Technicians change pump tubes through an opening in the rear wall of a laboratory evaporator, and this part closes that opening; we build 100 instruments a year. The opening is 476 mm wide and 76 mm high, and M3 nuts sit in the wall at ±246 mm across and ±28 mm up from its centre. A cord gland starts 255 mm to one side of the centre and the wall ends 47 mm above it; the cover bears no load but its own weight, and meets splashes and acid vapour.

With nothing to carry, a flat plate is enough: 1.5 mm DC01, laser-cut without a bend and powder coated against splashes and vapour.

It measures 506 × 90 mm. That overlaps the opening by 15 mm at each end, where the screws need room, and by 7 mm above and below. Half its length is 253 mm, so it stops 2 mm short of the cord gland, and half its height is 45 mm, which stays below the top of the wall.

Four 3.4 mm holes match the M3 nuts and leave 0.2 mm of play round each screw. Their centres lie 7 mm from the panel's ends. The corners are rounded 5 mm, so that a panel handled at every tube change has no sharp points. There is no gasket: the panel keeps fingers and splashes out, but isn't watertight.

The part in build123d (millimetres):

```python
"""Service panel. Comes off with four screws and lays open all eight pump heads, their tubes and the rear tray.

y points up, and the opening's centre lies at x = 0, y = 78."""

from build123d import *

SHEET = 1.5
Z_SERVICE = 78
SERVICE = (506, 90)
SERVICE_HOLES = [(x, Z_SERVICE + z) for x in (-246, 246) for z in (-28, 28)]
CLEAR = {3: 3.4, 4: 4.5, 5: 5.5, 6: 6.6}


def circles(*rows):
    """Holes, as rows of a diameter and its centres."""
    with BuildSketch() as holes:
        for d, centres in rows:
            with Locations(*centres):
                Circle(d / 2)
    return holes.sketch


with BuildPart() as panel:
    with BuildSketch():
        with Locations((0, Z_SERVICE)):
            RectangleRounded(*SERVICE, 5)
        add(circles((CLEAR[3], SERVICE_HOLES)), mode=Mode.SUBTRACT)
    extrude(amount=SHEET)

result = panel.part
```
